- Four to a quadcopter, 800,000 a year: a small cover over the pivot of each folding arm. All four should be the same piece.
- Datum: the pivot's vertical axis, with "outward" pointing away from the body's centre.
- The body there is a round lobe of 5.6 mm radius. Its top is part of a ball of 100 mm radius, whose centre lies under the body's centre, 26.3 mm inward of the axis. The top is 23.1 mm above the table at the axis and falls outward. A bevel round the edge takes 1.45 mm off the top and 1.7 mm off the side.
- From 2.5 mm outward to the lobe's edge the roof is open over a width of 5.0 mm. The cap must cover this.
- A hole of 1.46 mm runs down the axis, 2.5 mm deep from the lobe's top.
- The arm's top passes below, at 21.2 mm above the table.
- Propeller blades pass above, no lower than 27.1 mm.

This is a cover with a peg, so it is a plain ABS moulding without slides.

It widens outward to 5.7 mm and laps the 5.0 mm opening by 0.15 mm a side at the opening's inner end, growing to 0.3 mm. A turn of 3° on the peg would bare an inner corner, so the cap must be held straight until the glue sets. Its outer end is an arc of 5.2 mm radius, just inside the lobe's edge; its inner end is rounded at 2.2 mm. The top stands 0.9 mm over the ball, about 24 mm above the table, well under the blades. A 0.45 mm fillet softens the rim.

The underside follows both the ball and the bevel. The cap therefore rests on the roof round the opening and hooks down over the edge. Glue keeps it from turning on its peg. Over the gap it stays above 21.4 mm, clear of the arm.

The 1.4 mm peg enters the hole with 0.03 mm a side and ends 0.3 mm short of the bottom, which leaves room for glue. The cap is symmetrical about its outward line, so it fits every corner.

The model, in FreeCAD:

```python
"""Hinge cap."""

import math
import FreeCAD as App
import Part
from FreeCAD import Vector

HINGE = 18.6  # x and y of each folding hinge
THIN = 0.9
DRAFT = 1.0
BELLY, CROWN, DOME_R = 12.5, 26.6, 100
LOBE_R = 5.6
BEVEL_W, BEVEL_H = 1.45, 1.7
MOUTH_TOP = 21.4
PEG_D, PEG_L = 1.4, 2.2
CAP_INNER_R, CAP_INNER_AT, CAP_OUTER_R, CAP_W = 2.2, -0.6, 5.2, 5.8
UP = Vector(0, 0, 1)


def dome_z(x, y, rise=0.0):
    return CROWN - DOME_R + math.sqrt((DOME_R + rise) ** 2 - x * x - y * y)


def dome(rise=0.0):
    """The ball whose cap is the body's back, grown by rise."""
    ball = Part.makeSphere(DOME_R + rise)
    ball.rotate(Vector(0, 0, 0), Vector(0, 1, 0), 90)
    ball.translate(Vector(0, 0, CROWN - DOME_R))
    return ball


def back_edges(shape):
    """The edges round the domed face."""
    return [f for f in shape.Faces if isinstance(f.Surface, Part.Sphere)][0].Edges


def hull_lobe():
    """The body's outer form at one hinge: a drafted skirt, a domed back and a bevel all round."""
    height = CROWN + 2 - BELLY
    top_r = LOBE_R - height * math.tan(math.radians(DRAFT))
    skirt = Part.makeCone(LOBE_R, top_r, height, Vector(HINGE, HINGE, BELLY), UP)
    # The seam faces the body's centre, clear of the cap's rim
    skirt.rotate(Vector(HINGE, HINGE, 0), UP, 225)
    form = skirt.common(dome()).Solids[0]
    edges = back_edges(form)
    # makeChamfer measures its first size on the first face that holds the edge
    first = next(f for f in form.Faces if any(e.isSame(edges[0]) for e in f.Edges))
    if isinstance(first.Surface, Part.Sphere):
        return form.makeChamfer(BEVEL_W, BEVEL_H, edges)
    return form.makeChamfer(BEVEL_H, BEVEL_W, edges)


def make_hinge_cap():
    """Drawn in place on one lobe; the other three are turned about the body's centre.

    The origin is the body's centre at table height. The pivot's axis stands at x = y = HINGE, and outward runs midway between +x and +y.
    """
    place = App.Placement(Vector(HINGE, HINGE, 0), App.Rotation(UP, 45))
    bottom = MOUTH_TOP + 0.05

    def heel_point(angle):
        a = math.radians(angle)
        return Vector(CAP_INNER_AT + CAP_INNER_R * math.cos(a), CAP_INNER_R * math.sin(a), bottom)

    corner_x = math.sqrt(CAP_OUTER_R**2 - (CAP_W / 2) ** 2)
    corner_a = Vector(corner_x, CAP_W / 2, bottom)
    corner_b = Vector(corner_x, -CAP_W / 2, bottom)
    heel_a, heel_mid, heel_b = heel_point(97), heel_point(180), heel_point(97 + 166)
    plan = Part.Wire([
        Part.Arc(corner_a, Vector(CAP_OUTER_R, 0, bottom), corner_b).toShape(),
        Part.LineSegment(corner_b, heel_b).toShape(),
        Part.Arc(heel_b, heel_mid, heel_a).toShape(),
        Part.LineSegment(heel_a, corner_a).toShape(),
    ])
    block = Part.Face(plan).extrude(Vector(0, 0, CROWN + 2 - bottom))
    corners = [e for e in block.Edges if e.BoundBox.ZLength > 1 and e.CenterOfMass.x > 4]
    block = block.makeFillet(0.9, corners)
    block = block.transformed(place.toMatrix())

    # Raised over the dome, with a rounded edge
    cap = block.common(dome(THIN)).Solids[0]
    cap = cap.makeFillet(0.45, back_edges(cap))
    cap = cap.cut(hull_lobe().translated(Vector(0, 0, 0.02)))
    peg = Part.makeCylinder(PEG_D / 2, PEG_L + 0.4, Vector(HINGE, HINGE, dome_z(HINGE, HINGE) - PEG_L))
    return cap.fuse(peg).removeSplitter()


result = make_hinge_cap()
Part.show(result)
```
